The battery compartment of a children's transmitter needs a door that opens only with a tool and keeps its screw when open (EN 62115).

Datum: the centre of the recess floor, outward positive, y upward. The recess is 61.4 x 69.4 mm, and the case surface is 1.6 mm above its floor. At the lower edge are two 8.5 mm windows at x ±16. The case wall beyond them has its inner face at −0.5 mm.

At y 29.4 a screw boss stands in a well 1.9 mm deep, 7.6 mm wide and 8 mm long. The bought screw is 2.2 x 8 mm, with a 4.2 mm head 1.83 mm high and a 1.5 mm waist for 3.5 mm under the head. The cells come up to within 0.3 mm of the recess floor. Output is 100,000 a year.

Two tongues and one screw hold the door, so only one fastener has to be turned. The tongues are 8 mm wide and reach 1.8 mm under the case wall with 0.25 mm of play. The door hooks in at the bottom and swings shut.

The screw hole is 1.85 mm, smaller than the 2.2 mm thread but larger than the 1.5 mm waist. The thread is driven through once; after that the waist turns freely and the screw cannot fall out. The plastic there is 1.6 mm thick, well within the 3.5 mm waist. A 1.9 mm counterbore sinks the head level with the surface.

The plate is ABS, 61 x 69 x 1.6 mm, flush with the case and with 0.2 mm clearance all round. Its inner face stays flat over the cells, which leave no room for ribs. Four low ribs outside give the thumb some grip.

CAD program (CadQuery, mm):

```python
"""Battery door."""

import cadquery as cq

REAR_H = 30
SHELL_WALL = 2.1
DOOR, DOOR_Y, DOOR_T = (61, 69), 63, 1.6
DOOR_SCREW_Y, DOOR_TONGUE_X = 92.4, 16
DOOR_HOOK_Z, DOOR_WELL_D, DOOR_WELL_DEPTH = REAR_H - SHELL_WALL - 0.25, 4.8, 1.9
DOOR_HOLE = 1.85


def post(x, y, z0, z1, d0, d1):
    return cq.Solid.makeCone(d0 / 2, d1 / 2, z1 - z0, cq.Vector(x, y, z0), cq.Vector(0, 0, 1))


def door_outline():
    return cq.Sketch().rect(*DOOR).vertices().fillet(2)


def make_battery_door():
    """Two tongues below, one screw above. The centre of the recess floor lies at (0, 63, 28.4); y points up and z outward."""
    seat, edge, hook = REAR_H - DOOR_T, DOOR_Y - DOOR[1] / 2, DOOR_HOOK_Z
    door = (
        cq.Workplane("XY", origin=(0, DOOR_Y, seat))
        .placeSketch(door_outline())
        .extrude(DOOR_T, taper=3)
    )
    tongue = (
        cq.Workplane("YZ", origin=(DOOR_TONGUE_X, 0, 0))
        .polyline([
            (edge + 1.4, seat), (edge, seat), (edge, hook), (edge - 2, hook),
            (edge - 2, hook - 1), (edge - 1.6, hook - 1.3), (edge + 1.3, hook - 1.3),
        ])
        .close()
        .extrude(4, both=True)
    )
    ribs = (  # thumb ribs
        cq.Workplane("XY", origin=(0, 0, seat))
        .pushPoints([(0, DOOR_SCREW_Y - 8 - 2.5 * k) for k in range(4)])
        .slot2D(20, 1.2)
        .extrude(DOOR_T + 0.4)
    )
    return (
        door.union(tongue)
        .union(tongue.mirror("YZ"))
        .union(ribs)
        .union(cq.Workplane(obj=post(0, DOOR_SCREW_Y, seat - DOOR_WELL_DEPTH, seat, DOOR_WELL_D + 1.9, DOOR_WELL_D + 2.1)))  # the screw's head lies sunk
        .copyWorkplane(cq.Workplane("XY", origin=(0, 0, REAR_H)))
        .pushPoints([(0, DOOR_SCREW_Y)])
        .cboreHole(DOOR_HOLE, DOOR_WELL_D, DOOR_WELL_DEPTH)
    )


result = make_battery_door()
```
